- An upright pin on which a guide roller turns, at the corner of a pallet shuttle.
- It stands in a 12 mm hole through an aluminium lug 13 mm thick. Heights count from the lug's underside.
- On the lug lie a spacer ring (13 to 18) and the inner ring of a 6201 bearing, 12 mm bore (18 to 28). Both must be clamped down.
- Above the bearing a washer for M6, 1.6 thick, is captive in the roller. The only way in from above is an 11 mm hole in the roller's top.
- The rail pushes the roller sideways with up to 1 kN, at height 26.
- The rail's running surface lies 28 below the lug.
- 800 a year; rollers are changed in the field.

The pin goes in from below and is drawn tight from above, so a roller can be changed through its own top. The screw goes in with threadlocker, so once the clamp slackens, a pin with a round, smooth flange turns with it and the screw doesn't come out. The flange therefore has two flats, 22 mm across, by which a spanner from the side holds the pin while the screw is turned.

A flange 26 mm across and 12 thick bears on the lug's underside and leaves 16 mm to the rail. The shank is 11.98 mm, a sliding fit in lug, spacer and bearing. It ends at 27.5, half a millimetre below the bearing's top. The washer therefore presses on the inner ring and clamps the whole stack, and never bottoms on the pin.

The end has an M6 thread 12 deep. A 12 mm cap screw reaches 9.9 mm into it.

The pin bends most where it leaves the lug: 1 kN × 13 mm is 13 N m, about 80 MPa on a 12 mm section with the tap drill's hole in it. C45 carries that as it comes. The pin is turned from bar, its flats are milled, and then it is zinc-plated.

The model, in OpenSCAD:

```openscad
// Roller pin.

$fn = 96;

ROLLER_Z = 43;
LUG_Z = [28, 41];
PITCH = 1;      // M6
TAP_DRILL = 5;  // M6
SLIP = 0.02;
LEAD_IN = 0.5;

ROLLER_SEAT = 13;
ROLLER_PIN_THREAD = 12;
ROLLER_PIN_FLATS = 22;  // across the flange, for a spanner that holds the pin while its screw is turned
ROLLER_BEARING_TOP = ROLLER_Z + ROLLER_SEAT - LUG_Z[0];
ROLLER_PIN_TOP = ROLLER_BEARING_TOP - 0.5;

FLANGE_R = 13;
FLANGE_HEIGHT = 12;
FLANGE_CHAMFER = 1.5;

eps = 0.01;

// The radius of a shaft that slides into that bore.
function slip(bore) = (bore - SLIP) / 2;

ROLLER_PIN = [
    [0, -FLANGE_HEIGHT],
    [FLANGE_R - FLANGE_CHAMFER, -FLANGE_HEIGHT],
    [FLANGE_R, -FLANGE_HEIGHT + FLANGE_CHAMFER],
    [FLANGE_R, 0],
    [slip(12), 0],
    [slip(12), ROLLER_PIN_TOP - LEAD_IN],
    [slip(12) - LEAD_IN, ROLLER_PIN_TOP],
    [0, ROLLER_PIN_TOP]
];

// A blind thread that goes down from z = 0, drilled three pitches deeper.
module tapped(size, depth) {
    translate([0, 0, -depth])
        cylinder(d = size, h = depth + eps);
    translate([0, 0, -depth - 3 * PITCH])
        cylinder(d = TAP_DRILL, h = depth + 3 * PITCH + eps);
}

difference() {
    intersection() {
        rotate_extrude()
            polygon(ROLLER_PIN);
        cube([40, ROLLER_PIN_FLATS, 100], center = true);  // only the flange is wide enough to be cut
    }
    translate([0, 0, ROLLER_PIN_TOP])
        tapped(6, ROLLER_PIN_THREAD);
}
```
